This wall closes the rear of a travelling column whose long arm reaches forward over a worktable.

Datum: column's middle plane, top of the base plate.
- It stands against the rear edges of two side walls, which occupy 135 to 150 mm on each side of the middle, and meets a roof 786 mm up.
- The base plate reaches 520 mm to each side. Its guide blocks sit 420 mm from the middle.
- The arm's overhang pulls the wall upward with about 25 kN. Braking adds a sideways force of about 3 kN, 600 mm above the base.
- Its rear carries a junction box on two M6 screws, 112 mm each side at height 666 mm, and a fluid manifold on two more, 75 mm each side at 526 mm.
- Yearly need: 60.

The pull passes down into a base plate that is held far out at its guide blocks, so the wall widens toward its foot. It is 320 mm wide above 200 mm height and spreads to 660 mm at the base. That doubles the length of the foot weld and brings the force closer to the blocks.

I use 15 mm S235 plate, laser-cut. At 320 mm width, 25 kN gives 25,000 / (320 × 15) = 5 MPa. The sideways force adds 3,000 × 400 / 256,000, also about 5 MPa, where the flare begins. The stress is low because the column has to be stiff.

The upper part stands 10 mm past each side wall, which leaves a ledge for a fillet weld. Four M6 threads go right through the plate, so box and manifold screw on from behind without nuts inside the closed column.

The part in CadQuery (millimetres):

```python
"""Column back."""

import cadquery as cq


def spaced(count, pitch, middle=0):
    """Places at an even pitch about a middle."""
    return [middle + (k - (count - 1) / 2) * pitch for k in range(count)]


PLATE = 15
GRIND = 0.5  # what the grinder takes off a seat
GUIDE = {25: (23, 22, 6, 9, 48, 84, 40, 35, 35, 8), 30: (28, 26, 8, 12, 60, 100, 45, 40, 40, 10), 35: (34, 29, 8, 12, 70, 138, 55, 72, 50, 12)}
REAR_BEAM_TOP = 720
STRIP_T = 50 - GRIND
X_RAIL_Z = REAR_BEAM_TOP + STRIP_T
BASE_T = 30 - GRIND
BASE_Z = X_RAIL_Z + GUIDE[35][6]
BASE_TOP = BASE_Z + BASE_T
ARM_HALF = 150
ARM_Z = (1245, 1640)
COLUMN_Y = (1700, 2400)
COLUMN_BOX_AT = (0, COLUMN_Y[1] + PLATE, 1520)
COLUMN_MANIFOLD_Z = 1380
JUNCTION = (200, 100, 200)
CONNECTOR = (126, 80, 70)
EAR_HOLES, JUNCTION_EARS = (spaced(2, box[0] + 24) for box in (CONNECTOR, JUNCTION))


def column_wall(height):
    """Front or back of the column; it flares to the base plate."""
    right = [(330, 0), (330, 20), (ARM_HALF + 10, 200), (ARM_HALF + 10, height)]
    return cq.Workplane("XZ").polyline(right + [(-x, z) for x, z in right[::-1]]).close().extrude(-PLATE)


ears = [(x, COLUMN_BOX_AT[2] - BASE_TOP) for x in JUNCTION_EARS]
ears += [(x, COLUMN_MANIFOLD_Z - BASE_TOP) for x in EAR_HOLES]

wall = column_wall(ARM_Z[1] - BASE_TOP).pushPoints(ears).circle(6 / 2).cutBlind(-PLATE)

result = wall
```
